- Drives a ball screw from a toothed belt, at 1:1 with an 18-tooth partner.
- Datum: a 6.5 mm shoulder on the shaft; distances run rearward.
- Shaft behind it: 4.99 mm in diameter, with a flat 2 mm from the axis, 4 mm long, centred at 4 mm.
- A bearing begins at 8.7 mm.
- Belt: GT2, 2 mm pitch, 6 mm wide, centred at 4 mm. It must be kept on from both sides.
- For that, two stainless discs are supplied: 13.5 mm outside, 8.1 mm bore, 0.61 mm thick.
- Load: 0.1 N·m and 25 N of belt pull, at up to 3,000 rpm.
- Dry air, 5 to 40 °C, no copper or zinc.
- Yearly need: 4,000.

GT2 stock with 18 grooves is sold in aluminium, so no teeth need cutting. The pulley is sawn from it, turned at the ends, reamed and anodised.

The toothed part is 6.8 mm wide, which gives the 6 mm belt 0.4 mm of room on each side. An 8 mm hub at each end centres a disc. The lip beyond it is rolled out to 9 mm and traps the disc's 8.1 mm bore. Loose discs could wander, and screws would not fit in this space.

The lips are 7 mm inside, so the front one passes round the 6.5 mm shoulder and the hub itself seats. The rear bead ends 0.36 mm short of the bearing.

An M2.5 set screw enters through the bottom of a groove and presses on the shaft's flat. A 2.5 mm long screw ends 4.5 mm from the axis, under the groove's root at 4.7 mm, so the belt never touches it.

CAD program (CadQuery, mm):

```python
"""Screw pulley."""

import math
import cadquery as cq

LEAD_IN = 0.3
TEETH = 18
BELT_PITCH = 2
BELT_BACK = 0.63
CORD_RISE = 0.254
TOOTH_H, CROWN_R, FLANK_R, FLANK_AT, TIP_R, GROOVE_PLAY = 0.75, 0.555, 1, 0.4, 0.15, 0.02  # GT2
PITCH_D = TEETH * BELT_PITCH / math.pi
PULLEY_D = PITCH_D - 2 * CORD_RISE
PULLEY_W = 6.8
SHAFT_D = 5
SET_SCREW = 2.5
FLANGE_T = 0.61
HUB_D = 8
LIP_BORE = 7
BEAD_D = 9
BEAD_L = 0.33


def belt_tooth(play=0):
    """The GT2 tooth, or with play its groove: a round crown between two arcs. It stands on x = 0 and points toward -x."""
    root, crown = FLANK_R - FLANK_AT + play, cq.Vector(CROWN_R - TOOTH_H, 0)
    centre = cq.Vector(0, -FLANK_AT)
    toward = (crown - centre).normalized()
    blend = centre + toward * (FLANK_R + play)
    flank = centre + (toward + cq.Vector(0, 1)).normalized() * (FLANK_R + play)
    return (
        cq.Workplane("XY")
        .moveTo(0, -root)
        .lineTo(BELT_BACK / 2, -root)
        .lineTo(BELT_BACK / 2, root)
        .lineTo(0, root)
        .threePointArc((flank.x, flank.y), (blend.x, blend.y))
        .threePointArc((-TOOTH_H - play, 0), (blend.x, -blend.y))
        .threePointArc((flank.x, -flank.y), (0, -root))
        .close()
        .extrude(PULLEY_W)
    )


GROOVE_STEP = 360 / TEETH


def pulley_stock(turn):
    """Drawn GT2 pulley stock of 18 grooves; the first lies at the angle turn."""
    groove = belt_tooth(GROOVE_PLAY).val()
    grooves = (
        cq.Workplane("XY")
        .polarArray(PULLEY_D / 2, turn, 360, TEETH)
        .eachpoint(lambda loc: groove.moved(loc))
    )
    return (
        cq.Workplane("XY")
        .circle(PULLEY_D / 2)
        .extrude(PULLEY_W)
        .cut(grooves)
        .edges("|Z")
        .filter(lambda e: math.hypot(e.Center().x, e.Center().y) > PULLEY_D / 2 - 0.01 and abs(e.Center().y) > 0.01)
        .fillet(TIP_R)
    )


def set_screw_hole(z):
    """The set screw sinks below the belt's teeth."""
    return cq.Workplane("XZ", origin=(0, 0, z)).circle(SET_SCREW / 2).extrude(-PULLEY_D)


def screw_pulley_form(lip_d, lip_l):
    """The screw's pulley with a lip at each end of its hub, upright or rolled out; z = 0 is the front of its teeth."""
    front, rear = -FLANGE_T, PULLEY_W + FLANGE_T
    hub = cq.Workplane("XY", origin=(0, 0, front)).circle(HUB_D / 2).extrude(rear - front)
    lip = cq.Workplane("XY").circle(lip_d / 2).circle(LIP_BORE / 2).extrude(lip_l)
    return (
        pulley_stock(GROOVE_STEP / 2)
        .union(hub)
        .union(lip.translate((0, 0, front - lip_l)))
        .union(lip.translate((0, 0, rear)))
        .faces("<Z")
        .workplane(origin=(0, 0, 0))
        .hole(SHAFT_D)
        .edges("%CIRCLE")
        .filter(lambda e: abs(e.radius() - SHAFT_D / 2) < 0.01)
        .chamfer(LEAD_IN)
        .cut(set_screw_hole(PULLEY_W / 2))
    )


result = screw_pulley_form(BEAD_D, BEAD_L)
```
